A blade gripper carries the saw blade over two free-turning wheels, each at the end of a long arm. This piece joins the wheel's hub to its rim.

- Hub: 68 mm outside. Rim: 162 mm inside. Both are steel and are fixed to this piece for good; the bearing seat is bored afterwards.
- It sits at the hub's front end, 3 mm behind the rim's front edge.
- Load: 245 N on the rim, 67.5 mm behind that edge, from any direction as the wheel turns.
- The wheel hangs 480 mm from the arm's pivot, so mass counts.
- Indoors, dusty. Six a year.

The load sits well behind the disc, so it tips the rim as well as pressing on it: 245 N x 61.5 mm = 15 N m. I use 6 mm plate, laser-cut from S235, which welds readily to hub and rim.

A full disc would weigh 0.8 kg. Two large openings take out about half of that and leave two opposite spokes, 40 mm wide, between a narrow ring at the hub and another at the rim. With the spokes in line with the load, each bends with 7.5 N m on a 40 x 6 mm section, about 31 MPa. The openings' corners have a 4 mm radius.

The outside is 161.8 mm and the bore 68.2 mm. With 0.1 mm all round, the three pieces slip together and centre themselves for welding, and boring the seat afterwards removes what the heat has moved.

The model, in build123d:

```python
"""Wheel disc."""

from build123d import *

THIN_T = 6
RING_BORE = 142
RIM_D = 168
RIM_WALL = 3
ARM_HUB_D = 68
DISC_T = THIN_T
SPOKE_W = 40
SUBTRACT = Mode.SUBTRACT
STANDING = (Align.CENTER, Align.CENTER, Align.MIN)


def rod(d, start, end, mode=Mode.ADD):
    run = Vector(end) - Vector(start)
    with Locations(Plane(origin=start, z_dir=run).location):
        Cylinder(d / 2, run.length, align=STANDING, mode=mode)


def disc(d, z0, z1, mode=Mode.ADD, at=(0, 0)):
    rod(d, (*at, min(z0, z1)), (*at, max(z0, z1)), mode)


with BuildPart() as web:
    disc(RIM_D - 2 * RIM_WALL - 0.2, 0, DISC_T)
    with BuildSketch() as openings:
        Circle(RING_BORE / 2 + 2)
        Rectangle(RIM_D, SPOKE_W, mode=SUBTRACT)
        Circle(ARM_HUB_D / 2 + 7, mode=SUBTRACT)
        fillet(openings.vertices(), 4)
        Circle(ARM_HUB_D / 2 + 0.1)
    extrude(amount=DISC_T, mode=SUBTRACT)

result = web.part
```
